Please design the outer half of a toy's 60 mm mecanum wheel, 200,000 a year. No drilling after moulding.

Datum: wheel centre, z outward along the axle. Eight rollers, 12.6 mm thick, have their axes 23.7 mm from the axle and 50 degrees to it; seen from outside, their outer ends lean anticlockwise. Each core ends 14.7 mm from its middle and wants 0.2 mm of play at each end. Its 2 mm pin is a rivet with a countersunk 3.2 mm head, 55 degrees a side, which you hold.

The inner flange meets you at z = 7.4. It has a 7.75 mm bore down to z = 1.5, and six pegs on a 6.4 mm radius that reach z = 11.8: two opposite ones of 2.15 mm, each in line with a roller's middle, and four of 1.6. Up to z = 10.4 they have thicker feet, 2.9 and 2.5 mm. A 1.7 x 8 screw with a 3.4 mm head holds the wheel; its head seats at z = 3. One roller end may bring 25 N. The floor is at radius 30.

Eight slanted pin seats, a hub joint and a screw well have to leave one mould finished. I use ABS.

A 2 mm plate at z = 12.7 to 14.7 ends in eight lobes, each with a 2 mm lug square to its roller's pin. With 25 N on a 3.2 mm lever, a lug 5.4 mm wide sees 80 / 9.7 = 8 MPa. The lugs stop at radius 29, 1 mm inside the treads.

The pin holes are askew to the draw. The two mould halves meet inside each hole on a face leaning 3 degrees, and each forms half of its round. Both faces are countersunk, the outer one for the rivet's head. A 1.2 mm web behind each slit braces the lug.

The middle is a dish with a raised cap. Its well takes the screw, and the same tube, 7.6 mm outside, is the pilot in the inner flange. Of the six peg holes, two at 2.3 mm fix the angle; the four at 1.9 leave 0.3 mm of play, so they cannot fight them.

CAD program (build123d, mm):

```python
"""Right outer flange."""

import math
from build123d import *

def sin(angle):
    return math.sin(math.radians(angle))


def cos(angle):
    return math.cos(math.radians(angle))


def tan(angle):
    return math.tan(math.radians(angle))


WALL = 1.5
DRAFT, CORE_DRAFT = 1.0, 0.6
SHUT_OFF = 3  # the draft where a mould's halves pass each other
WELL_D = 5.0
PEG_PLAY = 0.15
WHEEL_R = 30
ROLLERS, ROLLER_ANGLE = 8, 50
ROLLER_R = 6.3
LUG_R = 2.7
ROLLER_CIRCLE = WHEEL_R - ROLLER_R
LUG_CREST_R = WHEEL_R - 1  # the lugs stay under the treads, clear of the floor when the wheel leans in its play
CORE_L = 29.4
PIN_D, END_PLAY, LUG_T = 2, 0.4, 2
LUG_AT = (CORE_L + END_PLAY) / 2
LUG_FACE = LUG_AT + LUG_T
PIN_SLIP_D = 2.1
RIVET_HEAD_D = 3.2
RIVET_CONE = 55
RIVET_SINK, LUG_SINK = ((RIVET_HEAD_D - d) / 2 / tan(RIVET_CONE) for d in (PIN_D, PIN_SLIP_D))
FLANGE_R, FLANGE_Z0, FLANGE_Z1, SLIT_X, SLIT_W, SLIT_END, LOBE_TIP = 27.8, 12.7, 14.7, 19.6, 1.1, 4.5, 4.5
LOBE_WEB_X, LOBE_WEB_Y, LOBE_WEB_T = (17.2, 20.3), (2.5, 11), 1.2  # bridges each slit from behind and braces the lug
DISH_R, DISH_Z, HUB_JOINT_Z, HUB_CAP_R, HUB_CAP_Z = 15, 9.4, 7.4, 9.6, 12
HUB_PEG_CIRCLE = 6.4
HUB_PEGS = [(2.3, PEG_PLAY), (1.9, 2 * PEG_PLAY), (1.9, 2 * PEG_PLAY)] * 2  # hole and play: two thick pegs clock the flanges, the thin ones lie free
HUB_TUBE_D = 7.6
HUB_SEAT_Z = 3
WHEEL_CLEAR_D = 1.9
CASE_WALL = 1.3


def outline(points, plane=Plane.XY, inset=0.0):
    """A closed outline of straight lines, set in all round by inset."""
    with BuildSketch(plane) as sketch:
        with BuildLine():
            Polyline(*points, close=True)
        make_face()
        if inset:
            offset(amount=-inset, kind=Kind.INTERSECTION)
    return sketch.sketch


def block(xs, ys, zs, mode=Mode.ADD):
    with Locations((min(xs), min(ys), min(zs))):
        Box(*(abs(b - a) for a, b in (xs, ys, zs)), align=Align.MIN, mode=mode)


def posts(places, d, root, tip, draft=CORE_DRAFT, mode=Mode.ADD):
    """Round bosses along z: d across at the tip, wider toward the root by their draft."""
    length, on_end = abs(tip - root), (Align.CENTER, Align.CENTER, Align.MIN)
    radii = (d / 2 + length * tan(draft), d / 2)[::1 if tip > root else -1]
    with Locations(*[(x, y, min(root, tip)) for x, y in places]):
        if draft:
            Cone(*radii, length, align=on_end, mode=mode)
        else:
            Cylinder(d / 2, length, align=on_end, mode=mode)


def bores(places, d, mouth, floor, draft=0.0):
    """Cored holes along z, d across at the floor."""
    posts(places, d, mouth, floor, draft, Mode.SUBTRACT)


def lead_in(places, d, mouth, way, size=0.3):
    """The chamfer at the mouth of a hole that runs up (way 1) or down (-1)."""
    bores(places, d - 0.1, mouth, mouth + way * (size + 0.05), 45)


def roller_place(k, hand):
    """Roller k in its wheel, z along its pin. Hand 1 is the car's right."""
    return Rot(0, 0, k * 360 / ROLLERS) * Pos(ROLLER_CIRCLE, 0, 0) * Rot(-hand * ROLLER_ANGLE, 0, 0)


def shut_off(hand):
    """The plane on which the mould's halves meet in the first lug's hole; it looks toward the lug's tip."""
    return Plane((roller_place(0, hand) * Pos(0, 0, LUG_AT + LUG_T / 2)).position, z_dir=(0, hand * cos(SHUT_OFF), sin(SHUT_OFF)))


def lug_hole(hand):
    """The first lug's hole, countersunk from both faces. It draws along the axle: on each side of the shut-off it is half round, and open the other way."""
    inside = Plane(roller_place(0, hand)).offset(LUG_AT)
    with BuildPart() as hole:
        for way, keep in ((-hand, Keep.TOP), (hand, Keep.BOTTOM)):
            with BuildPart():
                with BuildSketch(inside):
                    with Locations((0, way * PIN_SLIP_D / 2)):
                        SlotCenterToCenter(PIN_SLIP_D, PIN_SLIP_D, rotation=90)
                extrude(amount=LUG_T)
                split(bisect_by=shut_off(hand), keep=keep)
        for mouth, way in ((0, 1), (LUG_T, -1)):
            depth = LUG_SINK + 0.1
            revolve(outline([(0, mouth), (RIVET_HEAD_D / 2, mouth), (RIVET_HEAD_D / 2 - depth * tan(RIVET_CONE), mouth + way * depth), (0, mouth + way * depth)],
                            Plane(inside.origin, inside.x_dir, -inside.y_dir)), Axis(inside.origin, inside.z_dir))
    return hole.part


def lobed_plate(hand):
    """What both flanges share: a plate whose lobes each end in a slanted lug, which widens toward its root."""
    handed = lambda points: [(x, hand * y) for x, y in points][::hand]
    outer, flare = ROLLER_CIRCLE + LUG_R, SLIT_X - ROLLER_CIRCLE
    heel = LUG_FACE / sin(ROLLER_ANGLE) - FLANGE_Z1 / tan(ROLLER_ANGLE)  # where a lug's outer face meets the plate's
    root = (LUG_FACE * cos(ROLLER_ANGLE) - FLANGE_Z0) / sin(ROLLER_ANGLE)
    tangent = math.degrees(math.atan2(root, flare) - math.acos(LUG_R / math.hypot(flare, root)))
    with BuildPart() as lug:
        with BuildSketch(Plane(roller_place(0, hand)).offset(LUG_AT)):
            with BuildLine():
                flanks = handed([(LUG_R * cos(tangent), LUG_R * sin(tangent)), (flare, root), (flare, -3 * LUG_R), (LUG_R, -3 * LUG_R), (LUG_R, 0)])
                Polyline(*flanks)
                ThreePointArc(flanks[-1], (0, hand * LUG_R), flanks[0])
            make_face()
        extrude(amount=LUG_T)
        split(bisect_by=Plane.XY.offset(FLANGE_Z1), keep=Keep.BOTTOM)
        Cylinder(LUG_CREST_R, 2 * WHEEL_R, mode=Mode.INTERSECT)
        block(LOBE_WEB_X, [hand * y for y in LOBE_WEB_Y], (FLANGE_Z0 - LOBE_WEB_T, FLANGE_Z0))
        add(lug_hole(hand), mode=Mode.SUBTRACT)
    slit = SLIT_END + SLIT_W / 2
    notch = [(SLIT_X - SLIT_W, slit), (SLIT_X, slit), (SLIT_X, heel), (outer, heel), (FLANGE_R, LOBE_TIP), (FLANGE_R, 0), (outer + 6, 0),
             (outer + 6, FLANGE_R), (SLIT_X - SLIT_W, FLANGE_R)]
    with BuildPart() as plate:
        with BuildSketch(Plane.XY.offset(FLANGE_Z0)):
            Circle(FLANGE_R + 1)
            with PolarLocations(0, ROLLERS):
                add(outline(handed(notch)), mode=Mode.SUBTRACT)
                with Locations((SLIT_X - SLIT_W / 2, hand * slit)):
                    Circle(SLIT_W / 2, mode=Mode.SUBTRACT)
        extrude(amount=FLANGE_Z1 - FLANGE_Z0)
        with PolarLocations(0, ROLLERS):
            add(lug.part)
    return plate.part


def hub_pegs():
    return [((HUB_PEG_CIRCLE * cos(k * 360 / len(HUB_PEGS)), HUB_PEG_CIRCLE * sin(k * 360 / len(HUB_PEGS))), *peg) for k, peg in enumerate(HUB_PEGS)]


AXIS = [(0, 0)]
hand = 1

with BuildPart() as flange:
    add(lobed_plate(hand))
    posts(AXIS, 2 * (DISH_R + CASE_WALL), FLANGE_Z0, HUB_JOINT_Z, DRAFT)
    bores(AXIS, 2 * DISH_R, FLANGE_Z1, DISH_Z, DRAFT)
    # The cap in the dish is cored from behind. The wheel screw lies in its well, which is also the pilot in the inner flange
    posts(AXIS, 2 * HUB_CAP_R, DISH_Z, HUB_CAP_Z, DRAFT)
    bores(AXIS, 2 * (HUB_CAP_R - CASE_WALL), HUB_JOINT_Z, HUB_CAP_Z - WALL, DRAFT)
    posts(AXIS, HUB_TUBE_D, HUB_CAP_Z - WALL, HUB_SEAT_Z - WALL)
    chamfer(flange.edges().group_by(Axis.Z)[0], 0.3)
    bores(AXIS, WELL_D, HUB_CAP_Z, HUB_SEAT_Z, CORE_DRAFT)
    bores(AXIS, WHEEL_CLEAR_D, HUB_SEAT_Z, HUB_SEAT_Z - WALL)
    for place, hole, _ in hub_pegs():
        bores([place], hole, HUB_CAP_Z, HUB_CAP_Z - WALL)
        lead_in([place], hole, HUB_CAP_Z - WALL, 1)

result = flange.part
```
